Job: the rear wall of the lamp compartment in a lithography machine's light tower. It keeps ultraviolet light and cooling air in, and stops glass if the lamp bursts.

Datum: the lower left corner of the wall's lamp side; x to the right, y away from the lamp, z up.

- Left and right: mild steel side frames, 20 thick, with inner faces at x = 0 and 730. They are solid from y = -65 to 120.
- Screw heads in the left frame begin at y = 75.
- Below: the tower's steel base at z = 0. Above: a deck with its underside at z = 885.
- A horizontal plate and a sheet-metal air shroud end against the wall at y = 0, so that side must be flat.
- The lamp's supply cable passes at x = 80, z = 820, through a brush grommet that snaps into an 80 hole in 2 mm sheet.
- Air at up to 90 °C. The steel frame is zinc-plated as a whole.
- 40 a year.

The grommet asks for 2 mm sheet, and the frame beside it is mild steel that gets plated in one go. So the wall is S235 sheet, 2 thick, welded in before plating. It then needs no screws and leaves no slits for light along the frames.

The sheet is cut by laser and bent into a shallow channel, 730 wide and 885 high, which fills the space between frames, base and deck. Both flanges point away from the lamp. The lamp side stays flat for the plate and shroud that end on it, and the welds can be reached from behind.

The flanges reach to y = 40. That gives each a broad land on the solid part of its frame, and leaves 35 to the first screw heads. They also stiffen the sheet's long edges.

The only opening is the 80 hole for the grommet. It keeps 40 of sheet to the left edge and 25 to the top.

The part in OpenSCAD (millimetres):

```openscad
// Lamp house back. The brief's datum, the lower left corner of the lamp side, lies here at [40, 700, 120].

$fn = 96;

SHEET = 2;
GROMMET_HOLE = 80;
TOWER_BASE_Z = 120;
// the side frames' thickness and their left faces
CHEEK_T = 20;
LEFT_CHEEK = 20;
RIGHT_CHEEK = 770;
BETWEEN = [LEFT_CHEEK + CHEEK_T, RIGHT_CHEEK];
PLATE_T = 15;
DECK_Z = 1020;
BACK_Y = 700;
BACK_HOLE = [120, 940];  // x, z
FLANGE = 40;
BEND_RADIUS = SHEET;  // inside the bend
eps = 0.01;

// The area within one skin of the sheet; r is that skin's bend radius.
module bent_outline(r, top) {
    inset = SHEET + BEND_RADIUS;
    left = BETWEEN[0] + inset;
    right = BETWEEN[1] - inset;
    y = BACK_Y + inset;
    hull() {
        for (x = [left, right])
            translate([x, y]) circle(r);
        translate([left - r, y]) square([right - left + 2 * r, top - y]);
    }
}

module lamp_house_back() {
    difference() {
        translate([0, 0, TOWER_BASE_Z])
            linear_extrude(DECK_Z - PLATE_T - TOWER_BASE_Z)
                difference() {
                    bent_outline(BEND_RADIUS + SHEET, BACK_Y + FLANGE);
                    bent_outline(BEND_RADIUS, BACK_Y + FLANGE + eps);
                }
        translate([BACK_HOLE[0], BACK_Y - eps, BACK_HOLE[1]])
            rotate([-90, 0, 0])
                cylinder(h = SHEET + 2 * eps, d = GROMMET_HOLE);
    }
}

lamp_house_back();
```
